- Three of these cut the grass under a robotic mower's disc, each swinging freely on its own pivot.
- Datum: the pivot, 82 mm from the spindle axis. The disc's edge is at 88 mm.
- Pivot screw: neck 5 mm, head 9.6 mm, with 1.0 mm between head and seat.
- The cut must be at least 190 mm wide. Caster wheels swing to within 120 mm of the spindle axis.
- Speed 2500 rpm, either direction.
- It must fold back when it meets a stone, and hold little energy.
- Wet grass and sand. The owner replaces it.
- 60,000 a year, plus spares.

Low energy means a small, thin blade: 36 x 18 x 0.6 mm, about 2.7 g. At 2500 rpm it holds 0.8 J and pulls on its pivot with 0.0027 x 262² x 0.092 = 17 N, which the steel round the hole hardly feels.

- The hole lies 8 mm from one end, so the tip reaches 110 mm from the spindle. That gives a 220 mm cut. As the blade swings, a corner, √(28² + 9²) = 29.4 mm from the pivot, reaches 111.4 mm and leaves 8.6 mm to the casters.
- The 5.2 mm hole on a 5 mm neck, and 0.4 mm of play under the head, let the blade swing even when dirty.
- Both long edges are ground at 20° to a 0.05 mm land. The disc can reverse to use the second edge.
- Stainless 420 can be blanked soft and then hardened. It keeps an edge in sand and resists rust in wet grass.
- Blanking suits a flat wearing part needed in such numbers.

CAD program (CadQuery, mm):

```python
"""Blade. The pivot is the origin; both long edges are ground."""

import math
import cadquery as cq

SIDES = (1, -1)  # left, right
BLADE = (36, 18, 0.6)
BLADE_EYE = 8
BLADE_HOLE = 5.2
BLADE_BEVEL = 20


def slope(angle):
    return math.tan(math.radians(angle))


length, width, thick = BLADE
blade = (
    cq.Workplane("XY")
    .moveTo(length / 2 - BLADE_EYE, 0)
    .rect(length, width)
    .moveTo(0, 0)
    .circle(BLADE_HOLE / 2)
    .extrude(thick)
)
for s in SIDES:
    bevel = (
        cq.Workplane("YZ")
        .polyline([(s * width / 2, 0.05), (s * width / 2, 1), (s * (width / 2 - 0.95 / slope(BLADE_BEVEL)), 1)])
        .close()
        .extrude(length, both=True)
    )
    blade = blade.cut(bevel)

result = blade
```
